This block grips a plasma torch's barrel, slides on a bracket to set its height, and returns the arc's current from barrel to cap. From the torch axis at the block's underside (x right, y rearward): the barrel's shoulder meets the underside, its 30 mm shank rises 87 mm with seals at 10 and 24 up, and an insulator's flange adds 4.8; the bracket's face, at y 28, has a 12 mm groove 2 deep and M5 screws 66 and 78 up, reaching 6 past that face; a gas block in front needs a 3 mm port at x -6, 17 up, and M3 threads at x 8.5, 15 and 33 up; the cap needs M3 threads at x ±11, y -15, and M4 at x 3 and 13, y 22.5. A crash puts 250 N on the nozzle 67 mm below; 50 a year.

The height adds up from the barrel's 87 mm and the insulator's 4.8 mm: 92 mm leaves 0.2 mm of play under the cap. I mill the block from 6061 and plate it with nickel, because anodising would insulate it and the arc's current has to pass.

In plan it is 38 x 50 mm round a 30 mm bore. The sides keep 4 mm, the front 7 mm for the gas block's threads, and the rear 13 mm for the clamp screws. A tongue 11.95 mm wide and 1.8 mm high runs the full height in the bracket's groove and keeps the torch upright.

If the nozzle is pulled forward, the block levers about its top edge: 250 x 0.159 = 40 N·m. With the bracket behind its full height, the two M5 screws take about 1.2 and 0.6 kN.

The front corners are chamfered by 8 mm. Two M5 set screws enter through one chamfer, 32 and 66 mm up. There they grip the barrel above its seals, and a key passes beside the gas block.

CAD program (build123d, mm):

```python
"""Torch holder. Its heights are from the nozzle's tip, 71 mm below the block's underside."""

from build123d import *

PITCH = {2.5: 0.45, 3: 0.5, 4: 0.7, 5: 0.8, 6: 1, 8: 1.25, 12: 1}  # M12 is the fine thread
LEAD_IN = 0.5
SLIP = 0.05  # comes off a spigot or tongue
UP = (0, 0, 1)
DOWN = (0, 0, -1)
FRONT = (0, -1, 0)
REAR = (0, 1, 0)
PAD_Z = 70
ARM_REAR = 366
CARRIAGE_T = 6
TORCH_Y = 252
HEAD_W = 38
BRACKET_T = 10
GUIDE_W = 12
GUIDE_TONGUE = 1.8
CLAMP_ZS = (137, 149)
BRACKET_Y = ARM_REAR - PAD_Z - CARRIAGE_T - BRACKET_T
HOLDER_FRONT, HOLDER_REAR, HOLDER_Z0, HOLDER_Z1, HOLDER_CHAMFER = -22, BRACKET_Y - TORCH_Y, 71, 163, 8
SET_SCREW_ZS = (103, 137)
LID_SCREWS = [(-11, -15), (11, -15)]
STAY_SCREWS = [(3, 22.5), (13, 22.5)]
FITTING_X = -6
GAS_SCREW_X = 8.5
GAS_SCREW_ZS = (86, 104)
PORT_D = 3
PORT_Z = 88
SHANK_D = 30


def facing(way, points):
    """A place at each point, with its z axis along way."""
    return [Location(Plane(point, z_dir=way)) for point in points]


SET_SCREWS = [Vector(-1, -1, 0) * (HEAD_W / 2 - HOLDER_FRONT - HOLDER_CHAMFER) / 2 + Vector(0, 0, z) for z in SET_SCREW_ZS]
SET_SCREW_WAY = Vector(-1, -1, 0).normalized()


def drilled(places, d, depth=None):
    with Locations(*places):
        Hole(d / 2, depth)


def tapped(places, size, depth):
    """A blind thread; its core hole goes three pitches deeper."""
    with Locations(*places):
        Hole(size / 2, depth)
        Hole((size - PITCH[size]) / 2, depth + 3 * PITCH[size])


def seat(places, d, depth):
    """A close bore with its lead-in."""
    with Locations(*places):
        CounterSinkHole(d / 2, d / 2 + LEAD_IN, depth, 90)


def span(x0, x1, y0, y1, mode=Mode.ADD):
    """A rectangle in the open sketch, by its edges."""
    with Locations(((x0 + x1) / 2, (y0 + y1) / 2)):
        Rectangle(x1 - x0, y1 - y0, mode=mode)


def holder_outline():
    with BuildSketch() as outline:
        span(-HEAD_W / 2, HEAD_W / 2, HOLDER_FRONT, HOLDER_REAR)
        chamfer(outline.vertices().group_by(Axis.Y)[0], HOLDER_CHAMFER)
    return outline.sketch


outline = holder_outline()
with BuildPart() as holder:
    with BuildSketch(Plane.XY.offset(HOLDER_Z0)):
        add(outline)
        span((SLIP - GUIDE_W) / 2, (GUIDE_W - SLIP) / 2, HOLDER_REAR, HOLDER_REAR + GUIDE_TONGUE)
    extrude(amount=HOLDER_Z1 - HOLDER_Z0)
    seat(facing(DOWN, [(0, 0, HOLDER_Z0)]), SHANK_D, HOLDER_Z1 - HOLDER_Z0)
    drilled(facing(SET_SCREW_WAY, SET_SCREWS), 5, 10)
    drilled(facing(FRONT, [(FITTING_X, HOLDER_FRONT, PORT_Z)]), PORT_D, 12)
    tapped(facing(FRONT, [(GAS_SCREW_X, HOLDER_FRONT, z) for z in GAS_SCREW_ZS]), 3, 5.5)
    tapped(facing(REAR, [(0, HOLDER_REAR + GUIDE_TONGUE, z) for z in CLAMP_ZS]), 5, 9)
    tapped(facing(UP, [(x, y, HOLDER_Z1) for x, y in LID_SCREWS]), 3, 8)
    tapped(facing(UP, [(x, y, HOLDER_Z1) for x, y in STAY_SCREWS]), 4, 7.5)

result = holder.part
```
